A rubber track is tightened by pushing its front idler forward with two M12 studs, one near each side of the track frame. Each stud needs an anchor on the frame, with a nut on both faces.

From the track's centre plane (x = 0) and the floor (z = 0), in mm:

- the stud runs fore and aft at x = 38, z = 200;
- the frame's top face is at z = 130;
- a 4 mm side plate stands with its inner face at x = 56, and its top edge is at z = 165 here;
- the stud pushes with up to 2.5 kN, from the drive's peak pull;
- the belt's lugs pass overhead at z = 256, and the belt can sag, so stay below 240;
- wet grit, and nuts turned often.

600 are needed a year, and one pattern should serve both sides.

A short piece of flat bar is enough: 30 x 16 mm S235, sawn 85 mm long, with one drilled hole. It is welded to the frame's top and to the side plate, and coated with the frame.

The stud pushes 70 mm above the frame, but the side plate holds the block up to z = 165. Only 35 mm stands free. There 2.5 kN × 35 mm = 87.5 N m bends a section of 30 x 16 mm, 1,280 mm³, by 68 MPa. That is well within S235.

The 13 mm hole gives the M12 stud play to line up with the idler. It lies 18 mm from the face on the side plate and 15 mm below the top, so an 18 mm nut bears fully on both faces. The top is at z = 215, clear of a sagging belt.

The block is symmetrical front to back, so turning it round makes it fit the other side.

CAD program (FreeCAD, mm):

```python
"""Tension block. It stands on the frame's top face, against the side plate."""

import FreeCAD as App
import Part
from FreeCAD import Vector

CLEAR = {3: 3.4, 4: 4.5, 5: 5.5, 6: 6.6, 8: 9, 12: 13}
IDLER_Z = 200
CHANNEL_HALF = 56
CHANNEL_TOP = 130
BLOCK_W = 30
BLOCK_T = 16
BLOCK_TOP = IDLER_Z + 15
TENSION_X = 38

bar = Part.makeBox(
    BLOCK_W, BLOCK_T, BLOCK_TOP - CHANNEL_TOP,
    Vector(CHANNEL_HALF - BLOCK_W, -BLOCK_T / 2, CHANNEL_TOP),
)
hole = Part.makeCylinder(
    CLEAR[12] / 2, BLOCK_T + 2,
    Vector(TENSION_X, -BLOCK_T / 2 - 1, IDLER_Z), Vector(0, 1, 0),
)

result = bar.cut(hole)
Part.show(result)
```
